All cables of a robot arm arrive at the rear of its base, where two circuit boards and the connectors need a housing against spray and grit. The base's vertical rear face is the datum, with x to the right and y up from the housing's middle. It has M6 threads at (±88, −72) and (±88, 24), two more for an earth bar at (−21, 26) and (61, 26), and a cable duct open over x ±74, y −80 to 10. A gasket, 0.8 mm thick when squeezed, lies between this face and the housing; round each of the earth bar's screws, a tinned copper washer of 12 mm and the same thickness lies in it and joins the two. The stand's top lies at y −96. A 64 × 140 mm board sits at (−68, 0), on posts ±27 and ±65 from its middle; a 44 × 26 mm board sits at (62, 62), on posts at ±17. A 3 mm mild-steel frame, 239.9 × 184.5 mm, fits inside the mouth and carries the lid. Its outer face lies 76 mm from the base at mid-height and leans 6.7°, lower edge outward. We need 1,500 a year.

The housing must be tight, carry an earth connection and present a sloping mouth. One blank of 2 mm DC01 does this: laser cut, folded up on four sides, welded at the corners and powder coated. The two holes for the earth bar's screws are masked 14 mm wide on both faces, because the coating would cut the housing off from its earth. At 1,500 a year it needs no tool of its own.

The back is 236 × 180 mm between bends. With 2 mm inside radii the room inside is 240 × 184 mm, which takes the frame: as it leans, it needs 183.6 mm of the height. Across, it has only 0.1 mm of play, which is less than folding holds. So the frame goes in before the corners are welded, and the walls are clamped against it. The walls stand 86 mm deep at the bottom and 64.5 mm at the top, and the side walls taper between them to give the lean. Each wall runs 1.8 mm past the ends of its bend, so neighbours meet corner to corner and the weld has little gap to fill.

The cable window is 96 × 74 mm. It lies inside the duct's opening and starts 6 mm beside the large board, so the harness comes in next to the board and not behind it. Holes of 6.6 mm take the M6 screws, and six of 4.2 mm take the board posts.

CAD program (CadQuery, mm):

```python
"""Connector box. x and y are the brief's; z = 0 is the outside of the back, 0.8 mm off the base's face, and z points away from the base."""

import math
import cadquery as cq

CLEAR = {3: 3.4, 4: 4.5, 5: 5.5, 6: 6.6, 8: 9, 10: 11, 12: 13.5, 16: 18}


def grid(width, height, x=0, y=0):
    return [(x + i * width / 2, y + j * height / 2) for i, j in ((-1, -1), (1, -1), (1, 1), (-1, 1))]


BOX_BOLTS = grid(176, 96, 0, 72)
BASE_EARTH = [(-21, 122), (61, 122)]
BOX_CENTRE = 96
BOX_SHEET = 2
BOX_WIDTH = 236
BOX_HEIGHT = 180
BOX_DEPTHS = (82, 61)
RESOLVER_BOARD, MEMORY_BOARD = ((-68, 0), grid(54, 130)), ((62, 62), [(-17, 0), (17, 0)])
BOARD_POSTS = [(at[0] + x, at[1] + y) for at, holes in (RESOLVER_BOARD, MEMORY_BOARD) for x, y in holes]

BEND_INNER = BOX_SHEET
BEND_OUTER = BOX_SHEET + BEND_INNER


def trough(plane, width, length):
    """The flat back with a quarter bend along two opposite edges."""
    half, top = width / 2, BEND_OUTER
    inner, outer = (r * math.sqrt(0.5) for r in (BEND_INNER, BEND_OUTER))
    return (
        cq.Workplane(plane)
        .moveTo(-half, 0)
        .lineTo(half, 0)
        .threePointArc((half + outer, top - outer), (half + BEND_OUTER, top))
        .lineTo(half + BEND_INNER, top)
        .threePointArc((half + inner, top - inner), (half, BOX_SHEET))
        .lineTo(-half, BOX_SHEET)
        .threePointArc((-half - inner, top - inner), (-half - BEND_INNER, top))
        .lineTo(-half - BEND_OUTER, top)
        .threePointArc((-half - outer, top - outer), (-half, 0))
        .close()
        .extrude(length / 2, both=True)
    )


def box_wall(plane, offset, length, first, second):
    """It reaches past its bend at both ends, to meet its neighbours corner to corner."""
    past = BOX_SHEET - 0.2
    rise = (first - second) * past / length
    reach = length / 2 + past
    return (
        cq.Workplane(plane)
        .workplane(offset=offset)
        .polyline([
            (-reach, BEND_OUTER),
            (reach, BEND_OUTER),
            (reach, BEND_OUTER + second - rise),
            (-reach, BEND_OUTER + first + rise),
        ])
        .close()
        .extrude(BOX_SHEET)
    )


side = BOX_WIDTH / 2 + BEND_INNER
end = BOX_HEIGHT / 2 + BEND_INNER

piece = (
    trough("YZ", BOX_HEIGHT, BOX_WIDTH)
    .union(trough("XZ", BOX_WIDTH, BOX_HEIGHT))
    .union(box_wall("XZ", end, BOX_WIDTH, BOX_DEPTHS[0], BOX_DEPTHS[0]))
    .union(box_wall("YZ", side, BOX_HEIGHT, *BOX_DEPTHS))
    .union(box_wall("XZ", -end - BOX_SHEET, BOX_WIDTH, BOX_DEPTHS[1] - 0.5, BOX_DEPTHS[1] - 0.5))
    .union(box_wall("YZ", -side - BOX_SHEET, BOX_HEIGHT, *BOX_DEPTHS))
)

bolt_holes = (
    cq.Workplane("XY")
    .pushPoints([(x, y - BOX_CENTRE) for x, y in BOX_BOLTS + BASE_EARTH])
    .circle(CLEAR[6] / 2)
    .extrude(BOX_SHEET)
)
post_holes = cq.Workplane("XY").pushPoints(BOARD_POSTS).circle(4.2 / 2).extrude(BOX_SHEET)
window = (
    cq.Workplane("XY")
    .center(18, -31)
    .rect(96, 74)
    .extrude(BOX_SHEET)
    .edges("|Z")
    .fillet(14)
)

result = piece.cut(bolt_holes).cut(post_holes).cut(window)
```
